A robot's cast shoulder bracket must stand flat and level on a welded pedestal that is too large for our mill. Design the piece between them.

Datum: the centre of the pedestal's top plate. The plate's upper face is uneven by some tenths of a millimetre. The bracket's machined underside must lie 5 mm above it. That underside is solid from 360 mm diameter outward to at least 470 mm, and hollow inside. Eight M20 screws come up through the plate on a 400 mm circle, the first at 22.5°, each tightened to about 120 kN. Two locating pins with 16 mm heads stand in the plate at x = ±200 mm.

The arm tips the joint with up to 19 kN m. Leads pass through the plate inside the hollow, in a 70 mm hole at x = 100 mm whose grommet is 82 mm across, and spray must not creep in to them. 150 a year.

Since the pedestal can't be faced, I face a small ring by itself and bed it on the plate in 1 mm of steel-filled epoxy, which takes up the unevenness. That leaves 4 mm of steel under the bracket.

The ring is laser-cut from S235, 456 mm outside and 300 inside, then milled. From 350 mm outward it is cut down to the 4 mm seat. Inside that it stays 6 mm thick, and this rim stands 2 mm up into the bracket's hollow as a dam against water.

Eight 22 mm holes pass the screws, and two of 18 mm clear the pins, which locate in plate and bracket only. The screws press with 960 kN on about 58,000 mm², or 17 MPa; tipping adds about 3.

Eight 6.6 mm holes in the rim hold the ring on the mill. They can't also hold it under a setting plate while the epoxy cures: they have no thread, and the 1 mm below the ring has no room for a nut or a head. So the seat has six M6 threads, on the 400 mm circle at 45°, 90° and 135° and opposite. Greased M6 screws from above, which end within the ring, hold it to the setting plate. That plate needs a recess 360 mm wide and 3 mm deep for the rim, so that it bears on the seat. Threads in the rim won't do: screws there would pull it up into the recess and dish the ring.

The seat stays unpainted, and takes flange sealant before the bracket is set down: the dam has no drain, and alone would only delay the water.

The model, in build123d:

```python
"""Seat ring. z = 0 is its underside, which lies on the epoxy, 1 mm above the pedestal's top plate."""

import math
from build123d import *

SHOULDER = (260, 1450)  # ahead of the pedestal's middle, above the floor
BASE_FOOT = -445
BASE_CIRCLE = 400
BASE_DOWELS = [(-200, 0), (200, 0)]
PIN_HEAD = (16, 18)
HEIGHT = 1000
SEAT, SEAT_RING, BEDDING = SHOULDER[1] + BASE_FOOT - HEIGHT, (456, 350, 300, 6), 1  # its inner rim stays high, against water


def polar(r, angle, at=(0, 0)):
    return at[0] + r * math.cos(math.radians(angle)), at[1] + r * math.sin(math.radians(angle))


def ring(d, count, first=0, at=(0, 0)):
    return [polar(d / 2, first + 360 * k / count, at) for k in range(count)]


def rod(d, z0, z1, at=(0, 0), plane=Plane.XY):
    return Solid.make_cylinder(d / 2, abs(z1 - z0), Plane(origin=(*at, min(z0, z1)))).moved(plane.location)


def turned(*profile, at=(0, 0), plane=Plane.XY):
    """A solid of revolution about Z from (diameter, z) points."""
    points = [Vector(d / 2, 0, z) for d, z in profile]
    return Solid.revolve(Face(Wire.make_polygon(points)), 360, Axis.Z).translate((*at, 0)).moved(plane.location)


def cut(*tools):
    add(list(tools), mode=Mode.SUBTRACT)


def holes(points, d, z0, z1, plane=Plane.XY):
    cut(*(rod(d, z0, z1, p, plane) for p in points))


def base_screws():
    return ring(BASE_CIRCLE, 8, 22.5)


def setting_holes():
    """They hold the seat ring on the mill."""
    return ring((SEAT_RING[1] + SEAT_RING[2]) / 2 - 4, 8)


def setting_threads():
    """M6, drawn at full diameter (core 5): they hold the seat under a setting plate while its bedding cures. The pins take the places at 0 and 180 degrees."""
    return [p for k, p in enumerate(ring(BASE_CIRCLE, 8)) if k % 4]


def seat_face():
    with BuildSketch() as face:
        Circle(SEAT_RING[0] / 2)
        Circle(SEAT_RING[2] / 2, mode=Mode.SUBTRACT)
        for points, d in ((base_screws(), 22), (BASE_DOWELS, PIN_HEAD[0] + 2)):
            with Locations(*points):
                Circle(d / 2, mode=Mode.SUBTRACT)
    return face.face()


def make_ring(inner, outer, wide):
    with BuildPart() as plain:
        add(turned((inner, 0), (outer, 0), (outer, wide), (inner, wide)))
    return plain.part


outer, rim, _, thick = SEAT_RING
with BuildPart() as seat:
    extrude(seat_face(), amount=thick)
    cut(make_ring(rim, outer + 2, thick).translate((0, 0, SEAT - BEDDING)))
    holes(setting_holes(), 6.6, 0, thick)
    holes(setting_threads(), 6, 0, thick)

result = seat.part
```
